One of two pillars that hold a picking cart's tray above its base. Cables from the tray pass down inside it. Datum: centre of its foot; x outward, y along the cart, z up, in mm.

- Foot: stands on a plate with 11.4 holes, 4 deep, at y = ±81; under them a second sheet, 2 thick, has 9 mm holes for screws from below. Cables go down at x = 8, y = 0, through a 20 mm opening.
- Top: a cap plate at z = 292 with 9 mm holes at y = ±81.
- Cables arrive at the inner face, y = 0, between z = 255 and 280; a USB plug must pass, in a grommet for a 25 mm hole.
- An emergency stop button for a 22.3 mm hole sits in the outer face at y = 35, z = 258, and its body reaches 20 mm in from that face.
- Load: 300 N down, 20 N·m fore and aft, 14 N·m sideways.
- 200 a year; the opposite pillar carries the same load.

I want a hollow body with threads at both ends, and an extrusion gives both in one section. The die is the only tool, and the opposite pillar shares it. A folded box would need nuts fixed into each end.

The section is 50 x 184 mm with 2.5 mm walls. Its inside width of 45 mm takes the button's 20 mm and leaves room for cables. Strength is ample: 14 N·m sideways over a section modulus of 22,000 mm³ is under 1 MPa. Fore and aft, the screws are 162 mm apart, so 20 N·m pulls one with about 125 N.

Two round ports, 17 mm across with a 6.8 mm bore, run the whole length and are tapped M8 at the ends. At the foot they are opened to 11 mm, 7 deep, for hollow pins that reach into the plate's holes and locate the pillar while the screws pass through them. Apart from the ends, only the 25 mm cable eye and the button's hole need drilling.

The part in build123d (millimetres):

```python
"""Pillar. Takes the tray's cables in at its inner face, and carries a stop button on its outer one."""

from math import radians, tan
from build123d import *

DECK_TOP = 400
DECK = 3
PLATE_TOP = DECK_TOP - DECK
PILLAR_X, PILLAR_THICK, PILLAR_LONG, PILLAR_HIGH, PILLAR_WALL, PILLAR_CORNER = 242, 50, 184, 292, 2.5, 3
PORT_Y, PORT_BOSS, PORT_BORE, PORT_THREAD = 81, 17, 6.8, 27  # screw ports of the extrusion
SLEEVE = (11, 9, 10)
SLEEVE_DEEP = 7
CABLE_WAY = 25
PILLAR_EYE_DROP = 22
PILLAR_TOP = PLATE_TOP + PILLAR_HIGH
SIDE_STOP_AT = (35, 655)
PANEL_HOLE = 22.3
X = Vector(1, 0, 0)
LOW = (Align.CENTER, Align.CENTER, Align.MIN)
SIDES = (1, -1)
FLIP = Rot(180, 0, 0)


def facing(point, way):
    """A place whose z points along way."""
    return Plane(origin=point, z_dir=way).location


def holes(diameter, places, depth=12):
    """Holes from each place, depth along its -z."""
    with Locations(*[place * Pos(0, 0, -depth / 2) for place in places]):
        Hole(diameter / 2, depth / 2)


def blind_holes(diameter, places, depth, point=118):
    """Drilled holes that end in the drill's point."""
    holes(diameter, places, depth)
    with Locations(*[place * Pos(0, 0, -depth) * FLIP for place in places]):
        Cone(diameter / 2, 0, diameter / 2 / tan(radians(point / 2)), align=LOW, mode=Mode.SUBTRACT)


SIDE_STOP = facing((PILLAR_X + PILLAR_THICK / 2, *SIDE_STOP_AT), X)
PILLAR_AT = Pos(PILLAR_X, 0, PLATE_TOP)
PILLAR_EYE = facing((PILLAR_X - PILLAR_THICK / 2, 0, PILLAR_TOP - PILLAR_EYE_DROP), -X)


def pillar_section():
    with BuildSketch() as section:
        RectangleRounded(PILLAR_THICK, PILLAR_LONG, PILLAR_CORNER)
        RectangleRounded(PILLAR_THICK - 2 * PILLAR_WALL, PILLAR_LONG - 2 * PILLAR_WALL, 1.5, mode=Mode.SUBTRACT)
        for s in SIDES:
            with Locations((0, s * PORT_Y)):
                Circle(PORT_BOSS / 2)
                with Locations((0, s * (PORT_BOSS / 4 + 0.5))):
                    Rectangle(PORT_BOSS, PORT_BOSS / 2 + 1)
                Circle(PORT_BORE / 2, mode=Mode.SUBTRACT)
        fillet([v for v in section.vertices() if abs(abs(v.X) - PORT_BOSS / 2) < 0.01 and abs(v.Y) > PORT_Y + 1], 1.5)
    return section.sketch


def pillar_body():
    feet, heads = ([end * Pos(0, s * PORT_Y) for s in SIDES] for end in (FLIP, Pos(0, 0, PILLAR_HIGH)))
    extrude(pillar_section(), amount=PILLAR_HIGH)
    holes(8, feet + heads, PORT_THREAD)
    blind_holes(SLEEVE[0], feet, SLEEVE_DEEP)


with BuildPart() as pillar:
    pillar_body()
    holes(CABLE_WAY, [PILLAR_AT.inverse() * PILLAR_EYE], 5)
    holes(PANEL_HOLE, [PILLAR_AT.inverse() * SIDE_STOP], 5)

result = pillar.part
```
